A gripper for 50 kg cartons has two parallel bars, 180 mm apart, that hold the suction cups and lead the vacuum to them. Design the bar. Datum: middle of its top face, y lengthwise.

Underneath go 36 cups with G1/8 nipples, in three rows of twelve at 45 mm pitch both ways. On top, M5 screws hold a carrier plate at x ±22.5, y ±55, and tie bars at x ±22.5, y ±255. The ejector sits at y 150, with a 12 mm port there and M5 screws at (−22.5, 110) and (22.5, 190). A block closes each end with four M4 screws, at x ±22.5 and 15 mm above and below mid-height; a channel in it joins whatever spaces open there.

At worst one bar lifts the whole carton. Keep it light, since it rides at the end of a long arm. 300 a year.

Milled from solid, a bar this size would start at over 9 kg. As a hollow extrusion in 6063-T6 it weighs about 3.2, and 300 pieces a year are some 160 m of profile, enough to pay for a simple die.

The section is 140 × 46 mm with three chambers, one over each row of cups, so the bar is its own manifold. The floor is 6 mm thick, which gives a G1/8 nipple more than six turns of thread. The top needs only 3 mm, because every screw stands over one of two webs. These are 9 mm wide, lie between the cup rows at x ±22.5, and take the M5 threads from above and the M4 threads at the ends.

It is sawn to 540 mm, drilled, tapped and anodised. With a 50 kg carton at one end, 490 N × 0.215 m = 105 N m bends it at the carrier's screws, under 10 MPa. A shallow groove runs along each side.

The part in build123d (millimetres):

```python
"""Vacuum bar."""

import math
from collections import namedtuple
from functools import cache
from build123d import *

GRIP_SCREWS_Y = 55
BEAM_W = 140
BEAM_H = 46
BEAM_L = 540
BEAM_SKIN, BEAM_FLOOR, WEB_T = 3, 6, 9
CUP_PITCH = 45
CUP_ROWS = 12
CUPS = [(CUP_PITCH * i, CUP_PITCH * (k - (CUP_ROWS - 1) / 2)) for i in (-1, 0, 1) for k in range(CUP_ROWS)]
WEBS = (-CUP_PITCH / 2, CUP_PITCH / 2)
END_SCREWS_Z = 15
TIE_Y = 255
EJECTOR_Y = 150
EJECTOR_PITCH = 80
EJECTOR_PORT = 12
G18, G14 = 9.728, 13.157  # G1/8 and G1/4 pipe threads
PITCH = {3: 0.5, 4: 0.7, 5: 0.8, 6: 1, 8: 1.25, 10: 1.5, 12: 1.75, 14: 2, 20: 2.5, G18: 0.907, G14: 1.337}
TAP_DRILL = {3: 2.5, 4: 3.3, 5: 4.2, 6: 5, 8: 6.8, 10: 8.5, 12: 10.2, 14: 12, 20: 17.5, G18: 8.8, G14: 11.8}
POINT = 0.3  # a drill's point, in diameters
Y = Vector(0, 1, 0)
Z = Vector(0, 0, 1)
Drilled = namedtuple("Drilled", "at along d depth through tap thread sink well ream pitch", defaults=(True, 0, 0, 0, None, False, 0))


def plain(at, along, d, depth):
    return Drilled(Vector(at), along, d, depth)


def tapped(at, along, m, thread, through=False, fine=0):
    pitch = fine or PITCH[m]
    return Drilled(Vector(at), along, m - fine if fine else TAP_DRILL[m], thread + (0 if through else 2 * pitch), through, m, thread, pitch=pitch)


def chamfered(points):
    """A closed outline of (u, v) or (u, v, chamfer) as plain corners."""
    corners = []
    for before, here, after in zip(points[-1:] + points[:-1], points, points[1:] + points[:1]):
        if not any(here[2:]):
            corners.append(tuple(here[:2]))
            continue
        for other in (before, after):
            share = here[2] / math.dist(here[:2], other[:2])
            corners.append(tuple(a + (b - a) * share for a, b in zip(here[:2], other[:2])))
    return corners


def section(points, plane=Plane.XZ):
    """The face inside an outline; on the default plane, a whole section (x, z) to extrude along Y, or a half section (r, z) to revolve about Z."""
    return Face(Wire.make_polygon([plane.from_local_coords(p) for p in chamfered(points)]))


@cache
def cutter(d, depth, through, tap, thread, sink, well):
    end, lead = depth + 0.8 * through, -0.8
    if sink:
        side = [(sink / 2 - lead, lead), (d / 2, (sink - d) / 2), (d / 2, end)]
    elif well:
        side = [(well[0] / 2, lead), (well[0] / 2, well[1]), (d / 2, well[1]), (d / 2, end)]
    elif tap:
        side = [(tap / 2, lead), (tap / 2, end)] if through else [(tap / 2, lead), (tap / 2, thread), (d / 2, thread), (d / 2, end)]
    else:
        side = [(d / 2, lead), (d / 2, end)]
    return Solid.revolve(section([(0, lead), *side, (0, end + (0 if through else POINT * d))]), 360, Axis.Z)


def drill(holes):
    """Cuts the holes into the part being built."""
    add([cutter(*h[2:9]).moved(Plane(h.at, z_dir=h.along).location) for h in holes], mode=Mode.SUBTRACT)


def chamber_sides():
    wall = BEAM_W / 2 - BEAM_SKIN - 1
    edges = [-wall, *(x + s * WEB_T / 2 for x in WEBS for s in (-1, 1)), wall]
    return list(zip(edges[::2], edges[1::2]))


def beam_section():
    """Outline and chambers of the extrusion, as (x, z) with its top at z = 0."""
    w, high, low = BEAM_W / 2, -BEAM_SKIN, BEAM_FLOOR - BEAM_H
    side = [(w, -BEAM_H, 1), (w, -20), (w - 1.5, -19), (w - 1.5, -15), (w, -14), (w, 0, 1)]
    chambers = [chamfered([(a, low, 1.5), (b, low, 1.5), (b, high, 1.5), (a, high, 1.5)]) for a, b in chamber_sides()]
    return chamfered(side + [(-p[0], *p[1:]) for p in side[::-1]]), chambers


END_POINTS = [(x, s * END_SCREWS_Z) for x in WEBS for s in (-1, 1)]
EJECTOR_SCREWS = [(x, s * EJECTOR_PITCH / 2) for x, s in zip(WEBS, (-1, 1))]


def beam_holes():
    top = [(x, s * y) for x in WEBS for s in (-1, 1) for y in (GRIP_SCREWS_Y, TIE_Y)] + [(x, EJECTOR_Y + y) for x, y in EJECTOR_SCREWS]
    return [*(tapped((x, y, -BEAM_H), Z, G18, BEAM_FLOOR, True) for x, y in CUPS), *(tapped((x, y, 0), -Z, 5, 12) for x, y in top), plain((0, EJECTOR_Y, 0), -Z, EJECTOR_PORT, BEAM_SKIN),
            *(tapped((x, s * BEAM_L / 2, z - BEAM_H / 2), -s * Y, 4, 8) for x, z in END_POINTS for s in (-1, 1))]


outline, chambers = beam_section()
with BuildPart() as beam:
    extrude(section(outline), BEAM_L / 2, both=True)
    for chamber in chambers:
        extrude(section(chamber), BEAM_L / 2, both=True, mode=Mode.SUBTRACT)
    drill(beam_holes())

result = beam.part
```
